This plug turns a quarter turn under an inspector's key and drives the stem of a socket above it. Datum: its axis, lock underside z = 0.

A fixed shell, bore 6.5 mm, surrounds it from z = 4.6 to 13.4. From 11.6 up, the shell has a notch that lets a 2 mm lug swing from +y to -x; room ends at radius 5.2. Frame bores are 5.6 mm below the shell and 4.6 mm from 13.5 to 15.0, where a web must hold the plug endways.

Three wafers, 0.8 mm thick and 2.8 mm wide, slide along x at z = 6.2, 8.6 and 11.0. On its +x side each has a tab out to y = 2.2, which stands on a 1.0 mm spring at y = 1.95, 3.1 mm long, ending at x = 1.8. The stem is 3.2 mm square, corners turned to 4 mm, and reaches down to z = 15.7. The key is 1.0 × 3.0 mm and goes in 10 mm. Twist on the stem: 1 N·m. 300,000 a year, in damp.

Slots, pockets and shoulders in one small piece call for die casting, so the plug is zinc, parted through its axis, with one slide for the keyway and one for the square hole. It is chromed.

The barrel is 6.4 mm in a 6.5 mm bore. A 5.4 mm nose shows below, and a 4.4 mm neck between barrel and head traps the frame's web. The stop lug is 2 mm wide and 1.5 mm high, and reaches radius 4.55.

The keyway is 1.4 × 3.2 mm at the mouth and 10.8 mm deep; draft leaves about 3.0 mm at the blade's end, so the blade's corners there need easing. Wafer slots start at 1.0 × 3.0 mm and widen by 1 degree a side both ways. Each opens into a 1.2 mm spring pocket with its floor at x = -1.3.

The head takes 3.4 mm of the stem in a 3.3 mm square hole with 0.3 mm to spare below. At 1 N·m the twist passes from that hole into the wafers.

The model, in FreeCAD:

```python
"""Key plug."""

import math

import FreeCAD as App
import Part
from FreeCAD import Vector

PLAY = 0.1  # a side, where cast and moulded pieces run
SPARE = 0.3  # room below the end of the stem
DRAFT, CORE_DRAFT = 1, 0.5
SMALL_R = 0.3  # corners of punches and cores
PLUG_R = 3.2
PLUG_NOSE_R = 2.7
PLUG_STUB_R = 2.2
PLUG_FACE_Z = 1.5
SHELL_Z = 4.6
SHELL_H = 8.8
STUB_Z, STUB_H, HEAD_H = SHELL_Z + SHELL_H, 1.7, 4
HEAD_Z = STUB_Z + STUB_H
STOP_W = 2
STOP_H = 1.5
STOP_R = 4.55
KEYWAY_W, KEYWAY_H, KEYWAY_BACK, KEYWAY_DEPTH = 1.4, 3.2, 1.2, 10.8
WAFER_MIDDLE_Z, WAFER_PITCH = 8.6, 2.4
WAFER_Z = [WAFER_MIDDLE_Z + k * WAFER_PITCH for k in (-1, 0, 1)]
WAFER_T = 0.8
WAFER_W = 2.8
POCKET_D, POCKET_X, POCKET_Y = 1.2, -1.3, 1.95
SQUARE, SQUARE_DEPTH = 3.2, 3.4  # of the socket's stem, in the plug's head
STEM_R = 2
SOCKET_Z = HEAD_Z + HEAD_H - SQUARE_DEPTH


def rod(r, z0, z1):
    return Part.makeCylinder(r, z1 - z0, Vector(0, 0, z0))


def parted(z0, z1):
    """A block whose ends have draft both ways from the parting at x = 0."""
    x = 2 * STOP_R
    rise = x * math.tan(math.radians(DRAFT))
    outline = [(0, z0), (x, z0 + rise), (x, z1 - rise), (0, z1), (-x, z1 - rise), (-x, z0 + rise), (0, z0)]
    wire = Part.makePolygon([Vector(px, -2 * STOP_R, pz) for px, pz in outline])
    return Part.Face(wire).extrude(Vector(0, 4 * STOP_R, 0))


def flared(width, height, length, draft):
    """A block along y, width in x and height in z at its floor, that widens by the draft."""
    x, z = width / 2, height / 2
    grow = length * math.tan(math.radians(draft))
    return Part.makeWedge(-x, 0, -z, -z - grow, -x - grow, x, length, z, z + grow, x + grow)


def keyway_outline(z, r):
    """The keyway's outline at z, with corners of radius r about fixed centres."""
    middle = KEYWAY_BACK - KEYWAY_H / 2
    dx, dy = KEYWAY_H / 2 - SMALL_R, KEYWAY_W / 2 - SMALL_R
    corners = [(dx, dy, 0), (-dx, dy, 90), (-dx, -dy, 180), (dx, -dy, 270)]
    arcs = [
        Part.makeCircle(r, Vector(middle + x, y, z), Vector(0, 0, 1), angle, angle + 90)
        for x, y, angle in corners
    ]
    edges = []
    for k, arc in enumerate(arcs):
        edges.append(Part.makeLine(arcs[k - 1].Vertexes[-1].Point, arc.Vertexes[0].Point))
        edges.append(arc)
    return Part.Wire(edges)


def keyway():
    shrink = KEYWAY_DEPTH * math.tan(math.radians(CORE_DRAFT))
    mouth = keyway_outline(PLUG_FACE_Z, SMALL_R)
    end = keyway_outline(PLUG_FACE_Z + KEYWAY_DEPTH, SMALL_R - shrink)
    return Part.makeLoft([mouth, end], True, True)


def wafer_slot(side, z):
    """The slots widen both ways from the floor of the spring pockets. On the +x side each takes in its pocket, by a way for the wafer's tab."""
    length = 2 * PLUG_R
    y0 = -WAFER_W / 2 - PLAY
    y1 = POCKET_Y if side > 0 else -y0
    slot = flared(y1 - y0, WAFER_T + 2 * PLAY, length, DRAFT)
    slot.rotate(Vector(0, 0, 0), Vector(0, 0, 1), -90 * side)
    slot.translate(Vector(POCKET_X, (y0 + y1) / 2, z))
    if side > 0:
        pocket = Part.makeCone(
            POCKET_D / 2,
            POCKET_D / 2 + length * math.tan(math.radians(DRAFT)),
            length,
            Vector(POCKET_X, POCKET_Y, z),
            Vector(1, 0, 0),
        )
        slot = slot.fuse(pocket)
    return slot


def square_hole():
    """The hole for the square of the socket's stem."""
    floor = Vector(0, 0, SOCKET_Z - SPARE)
    depth = SQUARE_DEPTH + 2 * SPARE
    r = STEM_R + PLAY / 2
    stem = Part.makeCone(r, r + depth * math.tan(math.radians(CORE_DRAFT)), depth, floor)
    square = flared(SQUARE + PLAY, SQUARE + PLAY, depth, CORE_DRAFT)
    square.rotate(Vector(0, 0, 0), Vector(1, 0, 0), 90)
    square.rotate(Vector(0, 0, 0), Vector(0, 0, 1), 45)
    square.translate(floor)
    return stem.common(square)


# Nose, wafer barrel with the stop lug, stub, and a head that takes the socket's square
# The shoulders and the lug have draft both ways from the parting
nose = rod(PLUG_NOSE_R, PLUG_FACE_Z, WAFER_MIDDLE_Z)
barrel = rod(PLUG_R, PLUG_FACE_Z, HEAD_Z).common(parted(SHELL_Z, STUB_Z))
lug = (
    Part.makeBox(STOP_W, 2 * STOP_R, HEAD_Z, Vector(-STOP_W / 2, 0, 0))
    .common(rod(STOP_R, SHELL_Z, HEAD_Z))
    .common(parted(STUB_Z - STOP_H, STUB_Z))
)
stub = rod(PLUG_STUB_R, WAFER_MIDDLE_Z, SOCKET_Z)
head = rod(PLUG_R, STUB_Z, HEAD_Z + HEAD_H).common(parted(HEAD_Z, HEAD_Z + 2 * HEAD_H))

part = barrel.fuse(lug).fuse(nose).fuse(stub).fuse(head).removeSplitter()
part = part.cut(keyway())
for side in (-1, 1):
    for z in WAFER_Z:
        part = part.cut(wafer_slot(side, z))

result = part.cut(square_hole()).removeSplitter()
Part.show(result)
```
